- Raises a hose clamp above the cap of a robot's mast; 30 needed a year.
- Datum: the cap's top face, on the fixing screw's axis.
- Above it lies the clamp's base plate, 12 thick. The hose axis is 30 above that plate and should end up 60 to 75 above the cap.
- The clamp's own two M10 bolts come down to the plate's underside, 30 either side of the axis.
- One countersunk M10 x 50 screw goes down through plate, part and the 2 mm cap into a threaded 12 mm plate. It should engage about 10.
- The cap's front edge is 29 from the axis.
- The hoses may pull sideways with 300 N.
- Rain and spray.

The screw sets the height. Of its 50 mm, 12 are in the clamp plate, 2 in the cap and 10 in the thread, which leaves 26 mm for the block. The hose axis then lies 26 + 12 + 30 = 68 mm above the cap, inside the range asked.

A 40 × 40 mm footprint stays 5 mm clear of the clamp's bolts and 9 mm inside the cap's edge. A hose pull of 300 N at 68 mm tips it with 20 Nm. Over half its width that is about 1 kN, far below what an M10 screw clamps.

So a piece sawn from square S235 bar, with one 11 mm hole drilled through, does the job. Paint protects it.

CAD program (build123d, mm):

```python
"""Clamp block."""

from build123d import *

RIGHT, LEFT, BACK, FRONT, UP, DOWN = (Vector(v) for v in ((1, 0, 0), (-1, 0, 0), (0, 1, 0), (0, -1, 0), (0, 0, 1), (0, 0, -1)))
CUT = Mode.SUBTRACT
CLEAR = {3: 3.4, 4: 4.5, 5: 5.5, 6: 6.6, 8: 9, 10: 11, 12: 13.5, 16: 17.5}
CLAMP_BLOCK = 40
CLAMP_BLOCK_H = 26


def facing(point, way):
    """A place whose z axis points that way."""
    return Location(Plane(origin=point, z_dir=way))


def rounds(d, spots, way, length, mode=Mode.ADD):
    """Cylinders that start at the spots and run that way."""
    with Locations(*(facing(s, way) for s in spots)):
        Cylinder(d / 2, length, align=(Align.CENTER, Align.CENTER, Align.MIN), mode=mode)


def holes(d, spots, way, depth):
    rounds(d, spots, way, depth, CUT)


def outline(points, plane=Plane.XY, radius=0):
    with BuildSketch(plane) as sketch:
        Polygon(*points, align=None)
        if radius:
            fillet(sketch.vertices(), radius)
    return sketch.sketch


def flat(length, width, thickness, radius=0):
    """A rectangular plate on z = 0."""
    extrude(outline([(length / 2, width / 2), (-length / 2, width / 2), (-length / 2, -width / 2), (length / 2, -width / 2)], radius=radius), amount=thickness)


with BuildPart() as part:
    flat(CLAMP_BLOCK, CLAMP_BLOCK, CLAMP_BLOCK_H)
    holes(CLEAR[10], [(0, 0, 0)], UP, CLAMP_BLOCK_H)

result = part.part
```
